The inner wing panel of a drone is moulded with its bays open below. This part closes them, flush with the wing's flat underside, and is glued in. The same part must serve the left and the right wing.

Datum: x forward, y outboard from the centreline.

- The recess is 3 mm deep, from x -124 to 66 and from y 86 to 303.
- A motor controller, 26 g, is taped under it with its rear end at x 5, y 235. Its plugs stand out aft, and their leads turn up into a duct between x -53 and -5.
- Two magnets, 10 x 5 x 3 mm, sit flush at x 32, y 213 and 257, and hold a removable cover.
- A nut 7.9 mm across hangs into the recess at x 30, y 280, and must be free to float 0.5 mm each way.
- 600 a year.

The lid carries only a light controller and the pull of two magnets, so foam sheet is enough, and it glues to the foam round it. At 3 mm it fills the recess and comes flush. A flat sheet with straight-through holes can be die-cut, and turned over for the other wing.

The lead opening is 24 x 34 mm with rounded corners, from x -29 to -5, so the leads rise straight from the plugs into the duct. The magnets' holes are 10.2 x 5.2 mm, which leaves 0.1 mm of glue all round. The magnets are as thick as the lid, so they lie flush on both faces.

The hole round the nut is 9.9 mm. That is 1 mm of room all round, twice the float that the nut needs, so the lid never holds it off its place.

The part in CadQuery (millimetres):

```python
"""Inner lid."""

import cadquery as cq

SIDES = (1, -1)
GLUE = 0.1
MAGNET = (10, 5, 3)
ROOT_Y, JOINT_Y, RIB_T = 86, 305, 2
INNER_END = JOINT_Y - RIB_T - GLUE
LOCK_X = 30
LOCK_Y = 280
LID_T = 3
LID_FRONT = 66
INNER_LID_REAR = -124
PLUG_X = -29
LOCK_PLAY = 0.5
CLINCH_D = 7.9
CRUISE_Y = 235
TROUGH_W = 28
COVER_MAGNET_X, COVER_MAGNET_Y = 32, 22
COVER_MAGNETS = [(COVER_MAGNET_X, CRUISE_Y + s * COVER_MAGNET_Y) for s in SIDES]


def rounded_blocks(places, x, y, radius):
    return (
        cq.Workplane("XY")
        .pushPoints(places)
        .rect(x, y)
        .extrude(LID_T)
        .edges("|Z")
        .fillet(radius)
    )


lid = cq.Workplane("XY", origin=(INNER_LID_REAR, ROOT_Y, 0)).box(
    LID_FRONT - INNER_LID_REAR, INNER_END - ROOT_Y, LID_T, centered=False
)

leads = rounded_blocks([(PLUG_X + 12, CRUISE_Y - 4)], 24, TROUGH_W + 6, 4)  # the cruise controller's leads
nut = (
    cq.Workplane("XY")
    .moveTo(LOCK_X, LOCK_Y)
    .circle(CLINCH_D / 2 + 2 * LOCK_PLAY)  # the lock's nut
    .extrude(LID_T)
)
magnets = rounded_blocks(COVER_MAGNETS, MAGNET[0] + 2 * GLUE, MAGNET[1] + 2 * GLUE, 0.5)

result = lid.cut(leads).cut(nut).cut(magnets)
```
